Sixty times a year we need the ring that pans a small camera by 45° each way while the camera tilts inside it. From the crossing of both axes: fixed pivot eyes, 2.5 mm thick with 4.25 mm holes, begin 31.8 above and below. A 24-tooth pinion of module 1 turns 32 mm aft, with its teeth between 31 and 28 below, and can push with 16 N. To port, the tilt servo's horn, 18 x 4 x 1.5 mm on a 6 mm hub, lies 25.8 out. To starboard, the camera's arm ends 24.2 out and carries a 4 mm bush, 3.1 long, with a 5.5 mm flange. The ring turns in the fixed eyes on two more such bushes, each held by a 2.2 x 9.5 mm tapping screw. The camera, 36 mm square, is put in from the front with its servo and horn fitted. All this sits in dry air, in an 80 mm bore that narrows to 76 mm from 5 aft and to 70 mm from 16.5 aft. From 4.3 ahead it opens into a dome of 44 mm inner radius, whose centre lies 9.5 aft.

The frame is an octagon, 58 wide, 63 high and 8 deep. A plain rectangle would reach 42.8 mm at its corners and hit the bore of 40 mm radius; cut by 11 mm, they stay within 36.3. At 45° of pan the side bars swing 23.3 mm forward, into the dome; their corners are then at most 42.6 mm from its centre, 1.4 short of its wall. Aft, the gear comes nearest: its tips, 21 mm from the pan axis and 31 below, reach 37.1 mm from the bore's axis where it narrows to 76 mm, and clear it by 0.9.

It is printed in tough resin, so the gear is part of it. The ratio has to suit a servo's travel: with 40 teeth on the full circle, 45° of pan takes 75° of servo. Only 13 teeth are needed. At 16 N a tooth 3 mm wide sees about 14 MPa.

The port bar has a slot for the horn, open at the front, so that the camera slides in complete and one screw then holds the horn. The starboard bar is thinned to a 2.5 mm eye with a 4.25 hole, and recessed for the bush's flange. The top and bottom bars are 4 mm, thickened behind the pivots to give the tapping screws 5.5 mm of pilot.

The model, in CadQuery:

```python
"""Gimbal frame."""

from math import acos, cos, pi, radians, sin, tan
import cadquery as cq

CLEAR = {2: 2.4, 2.5: 2.9, 3: 3.4, 4: 4.5, 5: 5.5}  # ISO 273 clearance holes
TAPPING_PILOT = 1.75
FRAME_W, FRAME_H, FRAME_DEPTH, FRAME_CORNER, FRAME_SIDE, FRAME_BAR = 58, 63, 8, 11, 4.5, 4
HORN_X, HORN_T, HORN_L, HORN_W, HORN_HUB_D = 25.8, 1.5, 18, 4, 6
BUSH_FLANGE_D = 5.5
EYE_D = 4.25
EYE_T = 2.5
MODULE = 1
SECTOR_TEETH = 40
SECTOR_HALF = 6
GEAR_Z = -31
GEAR_T = 3
BACKLASH = 0.25


def gear(teeth, first, last):
    """Involute teeth first to last, counted from the one on +y."""
    pitch = MODULE * teeth / 2
    base, root, tip = pitch * cos(radians(20)), pitch - 1.25 * MODULE, pitch + MODULE
    involute = lambda r: tan(acos(min(base / r, 1))) - acos(min(base / r, 1))
    half = lambda r: (pi * MODULE / 2 - BACKLASH / 2) / (2 * pitch) + involute(pitch) - involute(r)
    flank = [root + (tip - root) * k / 5 for k in range(6)]
    at = lambda k, r, side: (-r * sin(2 * pi * k / teeth + side * half(r)), r * cos(2 * pi * k / teeth + side * half(r)))
    return [([at(k, r, -1) for r in flank], [at(k, r, 1) for r in flank[::-1]]) for k in range(first, last + 1)]


def toothed(flanks, closing=()):
    sketch = cq.Workplane("XY", origin=(0, 0, GEAR_Z)).moveTo(*flanks[0][0][0])
    for i, (up, down) in enumerate(flanks):
        if i > 0:
            sketch = sketch.lineTo(*up[0])
        sketch = (
            sketch.spline(up[1:], includeCurrent=True)
            .lineTo(*down[0])
            .spline(down[1:], includeCurrent=True)
        )
    for point in closing:
        sketch = sketch.lineTo(*point)
    return sketch.close()


def bore(plane, start, d, depth):
    """A hole's room, going in against the plane's normal."""
    return cq.Workplane(plane, origin=start).circle(d / 2).extrude(-depth)


FRAME_X, FRAME_Z = FRAME_W / 2, FRAME_H / 2

opening = (
    cq.Workplane("XY")
    .box(FRAME_W - 2 * FRAME_SIDE, 2 * FRAME_DEPTH, FRAME_H - 2 * FRAME_BAR)
    .edges("|Y").chamfer(FRAME_CORNER - 2.5)
    .edges("|Y").fillet(3)
)
frame = (
    cq.Workplane("XY")
    .box(FRAME_W, FRAME_DEPTH, FRAME_H)
    .edges("|Y").chamfer(FRAME_CORNER)
    .edges("|Y").fillet(6)
    .cut(opening)
)

sector = toothed(gear(SECTOR_TEETH, -SECTOR_HALF, SECTOR_HALF), [(-14, 0), (14, 0)]).extrude(GEAR_T)
frame = frame.union(sector)

for plane, z in (("XY", FRAME_Z), ("YX", -FRAME_Z)):
    frame = frame.union(bore(plane, (0, 0, z), 6, FRAME_BAR + 1.5))
    frame = frame.cut(bore(plane, (0, 0, z), TAPPING_PILOT, 2 * FRAME_BAR))

# the servo horn slides in from the front
horn = (
    cq.Workplane("XY")
    .box(HORN_T + 0.2, FRAME_DEPTH, HORN_L + 0.2, centered=(False, False, True))
    .translate((HORN_X - 0.2, HORN_W / 2 - FRAME_DEPTH, 0))
)
hub = (
    cq.Workplane("YZ", origin=(HORN_X, 0, 0))
    .center(-FRAME_DEPTH / 2, 0)
    .slot2D(FRAME_DEPTH + HORN_HUB_D + 0.3, HORN_HUB_D + 0.3)
    .extrude(-FRAME_SIDE)
)

result = (
    frame.cut(horn)
    .cut(hub)
    .cut(bore("YZ", (FRAME_X, 0, 0), CLEAR[2], FRAME_SIDE))
    .cut(bore("ZY", (-FRAME_X, 0, 0), EYE_D, FRAME_SIDE))
    .cut(bore("ZY", (-FRAME_X, 0, 0), BUSH_FLANGE_D + 0.5, FRAME_SIDE - EYE_T))
)
```
